In a robot's shoulder drive, this piece holds the motor and one end of its shaft, directly behind the gear. Distances run from the face that presses on the gear's fixed ring.

- Gear ring Ø70. Ring and housing share one Ø70 bore, which reaches 3 mm past the face.
- Eight M3 screws on a 62 mm circle pass through and clamp the stack.
- The gear's flexible cup, Ø50.8, turns on the gear's side, 0.5 mm short of the face.
- Shaft bearing 8 x 16 x 5, from 1.3 to 6.3.
- Stator Ø56 x 16, starting at 7.9 and bonded in. Its windings stand out 3.2 at each end, between Ø36 and Ø53.
- An end shield with a Ø56 spigot, 1.4 long, closes the housing at 29.1.
- Three 1.5 mm motor leads leave at one side, next to the shield and midway between two screws.
- The motor is rated 150 W and must shed its heat.
- 100 needed yearly.

Gear, bearing and stator must share one axis, so their seats are turned in one piece of 6061, which also carries the motor's heat away.

The outside is Ø69.98, a close fit in the shared bore. The stator bore is 56.04, with a ledge at 7.9 to stop the stator. Between bore and outside lie the eight screw holes, with about 1.3 mm of metal on their inner side.

The bearing and the lower windings overlap in height. The bearing therefore sits in a Ø22 boss, and a ring-shaped groove around it goes down to 3.9. That clears the windings by 0.8 mm and leaves a 3.6 mm floor. A 1 mm lip under the bearing stops its outer ring.

On the gear side the face is relieved by 0.3 mm out to Ø52.8, which gives the turning cup 0.8 mm of air. An 8 mm wide notch through the rim, from 23.9 to the end, lets the leads out.

The part in build123d (millimetres):

```python
"""Shoulder motor housing. The face that presses on the gear's ring is at z = -8.1, and the end shield's side is up."""

import math
from types import SimpleNamespace as Sizes
from build123d import *

CLEAR = {2.5: 2.9, 3: 3.4, 4: 4.5, 5: 5.5, 6: 6.6}
SLIP, SNUG = 0.04, 0.02  # play of stator and shield in their bore; of the housing in the bore it shares with the gear ring
BREAK = 0.3
SPLINE_TOP = -8.1
MOTOR_BEARING = Sizes(bore=8, od=16, wide=5)  # 688
MOTOR_BEARING_Z = (-6.8, 16.6)
MOTOR_HUB_D = 22
STATOR_Z = -0.2
MOTOR_FLOOR = -4.2
MOTOR_END = 21
LEAD_NOTCH_Z = 15.8
IDLER_OVER = 1
SLOT_W = 8
HARNESS_SLOT_IN = 3.8
RACE_CLAMP_T = 3
RACE_LIP = 1.5
SEAL_T = 3
SEAL_CLEAR = 0.4
NUT_NOTCH_H = 1.5
STACK_SCREWS = 8
HUB_SCREW_GRIP = 5


def drive_size(**given):
    """A frame size of the drive, with the levels that follow from its gear set and output bearing."""
    s = Sizes(**given)
    s.seat = SPLINE_TOP - s.spline
    s.web_front, s.carrier_seat, s.web_back = s.seat + 2.5, s.seat - 4, s.seat - 5
    s.cup_face = s.seat - s.cup
    s.race_top = s.cup_face - RACE_CLAMP_T
    s.race_bottom = s.race_top - s.bearing.wide
    s.seal_top = s.race_bottom - RACE_LIP
    s.flange_top = s.seal_top + SEAL_CLEAR
    s.flange_face = s.flange_top - s.flange_t
    s.carrier_end = s.seal_top - SEAL_T - NUT_NOTCH_H - 0.3
    s.nut = s.bearing.od + 2
    s.lug_r = (s.od + s.nut) / 4
    s.idler = s.od + IDLER_OVER
    s.slot_r = s.od / 2 - HARNESS_SLOT_IN
    s.screw_seat = s.flange_face - HUB_SCREW_GRIP
    return s


LARGE = drive_size(od=70, pcd=62, spline=7.5, cup=21.3, teeth_d=50.8, boss=32, pilot=16, cup_pcd=24, cup_screws=8, washer=38, room=56,
                   bearing=Sizes(bore=50, od=61, wide=5), flange=48, flange_t=9.3, flange_pcd=40, seal=55, stator=56, rotor=33)  # strain wave size 20, for the shoulder
UP, DOWN = (Align.CENTER, Align.CENTER, Align.MIN), (Align.CENTER, Align.CENTER, Align.MAX)


def polar(radius, angle, centre=(0, 0)):
    return centre[0] + radius * math.cos(math.radians(angle)), centre[1] + radius * math.sin(math.radians(angle))


def circle_of(pcd, count, first=0):
    return [polar(pcd / 2, first + 360 * k / count) for k in range(count)]


def outline(*corners, edge=0):
    """A face from corners (x, y), (x, y, "R", radius) or (x, y, "C", chamfer); other square outside corners are broken by edge."""
    points = [Vector(c[0], c[1]) for c in corners]
    hand = sum(a.cross(b).Z for a, b in zip(points, points[1:] + points[:1]))
    runs = []
    for k, (p, corner) in enumerate(zip(points, corners)):
        a, b = points[k - 1] - p, points[(k + 1) % len(points)] - p
        u, v, half = a.normalized(), b.normalized(), math.radians(a.get_angle(b)) / 2
        plain = edge and b.cross(a).Z * hand > 0 and half < 0.9 and p.X > 0 and min(a.length, b.length) > 2 * edge
        kind, size = corner[2:] or ("C", edge if plain else 0)
        back = size / math.tan(half) if kind == "R" else size
        crown = [p + (u + v).normalized() * (size / math.sin(half) - size)] if kind == "R" else []
        runs.append([p + u * back, *crown, p + v * back] if size else [p])
    edges = []
    for run, after in zip(runs, runs[1:] + runs[:1]):
        if len(run) > 1:
            edges.append(Edge.make_three_point_arc(*run) if len(run) == 3 else Edge.make_line(*run))
        edges.append(Edge.make_line(run[-1], after[0]))
    face = Face(Wire(edges))
    return face if face.normal_at().Z > 0 else -face


def half_section(*corners, edge=BREAK):
    """The half section of a turned piece, from (radius, z) corners."""
    return Plane.XZ * outline(*corners, edge=edge)


def at(z, points, flip=False):
    """Places at height z; flipped ones look down."""
    return [Pos(x, y, z) * Rot(180 * flip, 0, 0) for x, y in points]


def drilled(d, depth):
    Cylinder(d / 2, depth, align=DOWN, mode=Mode.SUBTRACT)


def stack_holes(s):
    return circle_of(s.pcd, STACK_SCREWS, 180 / STACK_SCREWS)


def coil_room(s):
    with BuildSketch() as room:
        Circle((s.stator + SLIP) / 2 - 1)
        Circle(MOTOR_HUB_D / 2, mode=Mode.SUBTRACT)
    return room.sketch


s = LARGE

r, bore, seat, low = (s.od - SNUG) / 2, (s.stator + SLIP) / 2, MOTOR_BEARING.od / 2, MOTOR_BEARING_Z[0]
relief, hub_top = s.teeth_d / 2 + 1, low + MOTOR_BEARING.wide
with BuildPart() as housing:
    revolve(half_section((seat - 1.5, low - 1), (relief - 0.5, low - 1), (relief, SPLINE_TOP), (r, SPLINE_TOP), (r, MOTOR_END), (bore, MOTOR_END), (bore, STATOR_Z),
                         (bore - 1, STATOR_Z), (bore - 1, hub_top), (seat, hub_top), (seat, low), (seat - 1.5, low)), Axis.Z)
    extrude(Plane.XY.offset(MOTOR_FLOOR) * coil_room(s), hub_top - MOTOR_FLOOR, mode=Mode.SUBTRACT)
    with Locations(*at(MOTOR_END, stack_holes(s))):
        drilled(CLEAR[3], MOTOR_END - SPLINE_TOP)
    with Locations((-s.pcd / 2, 0, LEAD_NOTCH_Z)):
        Box(12, SLOT_W, MOTOR_END - LEAD_NOTCH_Z, align=UP, mode=Mode.SUBTRACT)

result = housing.part
```
